The deck closes the top of a palletizing robot's base, inside a welded drum of 635 mm bore with ribs below. Everything is centred on the drum's axis.

- Slewing ring, on top: the fixed inner race has a 472 mm bore, a face out to 544 mm and sixteen M12 class 12.9 screws on a 498 mm circle. The turning outer race starts 10 mm higher.
- Reducer: a 200 mm case hangs through the middle from a 250 mm flange, with twelve M10 on a 226 mm circle.
- Each circle has a screw on +X.
- Stop lever at 315°: 30 mm thick, spanning radii 129 to 229 mm. It is lowered in from above, then swings 20° each way about a radial pin 160 mm below the deck.

Tilting moment reaches 10 kN·m and slew torque 2.45 kN·m. 150 a year.

The ring's screws set the thickness. The deck is 20 mm S235 plate, and cutting the seats takes 2 mm, which leaves 18 mm of M12 thread. That strips at about π × 12 × 18 × 0.875 × 0.6 × 360 = 128 kN, while the screw breaks at 103 kN, so the deck's thread outlasts the screw.

The same 2 mm cut leaves a pilot of 471.92 mm that centres the ring. Outside the seat the plate keeps its full height and still clears the turning race by 8 mm. The reducer gets a 200.12 mm bore and its own recess.

The lever's slot runs from 127 to 232 mm radius, so the lever drops through, and is 196 mm long for its swing. Four windows of 150 × 92 mm and four tooling holes complete the plate.

The outline is laser-cut. Seats and threads are machined after the deck is welded in, because welding would pull them out of true.

CAD program (CadQuery, mm):

```python
"""Deck. Carries the slewing ring on a pilot; the reducer is clocked true to the ring within its bore's play, then bolted."""

import math
import cadquery as cq


def circle_of(d, count, start=0):
    """Points of a bolt circle."""
    turns = [math.radians(start + 360 * k / count) for k in range(count)]
    return [(d / 2 * math.cos(a), d / 2 * math.sin(a)) for a in turns]


PLAY = 0.04
LEAD_IN = 0.8
SLIP = 0.12  # more play on large milled pilots, which only centre a bolted flange
TOOLING_D = 6.6  # holes for the studs that hold a plate or a weldment in its fixture
DRUM_D = 645
DRUM_T = 5
DECK_T = 20
DECK_SEAT = 18
DECK_GAP = 0.1
DECK_TOOLING = [circle_of(410, 1, a)[0] for a in (15, 75, 195, 255)]
RING_CIRCLE = 498


class DECK_WINDOW:
    r = 181
    size = (150, 92)
    ways = (45, 105, 165, 225)


class RING:
    bore = 472
    race = 544
    inner = circle_of(RING_CIRCLE, 16)


class SLEW_STOP:
    way = 315


class STOP_SLOT:  # in the deck
    inner = 127
    length = 196
    d = 464
    r = 4


class SLEW_GEAR:
    d = 200
    flange_d = 250
    m = 10
    screws = circle_of(226, 12)


def top(z):
    """A face that looks up, at height z."""
    return cq.Workplane("XY", origin=(0, 0, z))


def stop_slot():
    """On +X."""
    s = STOP_SLOT
    y = s.length / 2
    x = math.sqrt((s.d / 2) ** 2 - y**2)
    return (
        cq.Workplane("XY")
        .moveTo(s.inner, -y)
        .lineTo(x, -y)
        .threePointArc((s.d / 2, 0), (x, y))
        .lineTo(s.inner, y)
        .close()
        .extrude(DECK_T)
        .edges("|Z")
        .fillet(s.r)
    )


slot = stop_slot().rotate((0, 0, 0), (0, 0, 1), SLEW_STOP.way)
ways = DECK_WINDOW.ways
windows = (
    cq.Workplane("XY")
    .polarArray(DECK_WINDOW.r, ways[0], ways[-1] - ways[0], len(ways))
    .slot2D(*DECK_WINDOW.size, angle=90)
    .extrude(DECK_T)
)

deck = cq.Workplane("XY").circle(DRUM_D / 2 - DRUM_T - DECK_GAP).extrude(DECK_T).cut(slot).cut(windows)
deck = deck.copyWorkplane(top(DECK_T)).pushPoints(DECK_TOOLING).hole(TOOLING_D)
deck = (
    deck.copyWorkplane(top(DECK_T))
    .circle((RING.race + 1) / 2)
    .circle(RING.bore / 2 - PLAY)
    .cutBlind(DECK_SEAT - DECK_T)
)
deck = deck.copyWorkplane(top(DECK_T)).circle(SLEW_GEAR.flange_d / 2 + 1).cutBlind(DECK_SEAT - DECK_T)

# A round seat with its lead-in, then the screws of the ring and the reducer
seat_d = SLEW_GEAR.d + SLIP
deck = (
    deck.copyWorkplane(top(DECK_SEAT))
    .pushPoints([(0, 0)])
    .cskHole(seat_d, seat_d + 2 * LEAD_IN, 90)
    .pushPoints(RING.inner)
    .hole(12)
    .pushPoints(SLEW_GEAR.screws)
    .hole(SLEW_GEAR.m)
)

result = deck
```
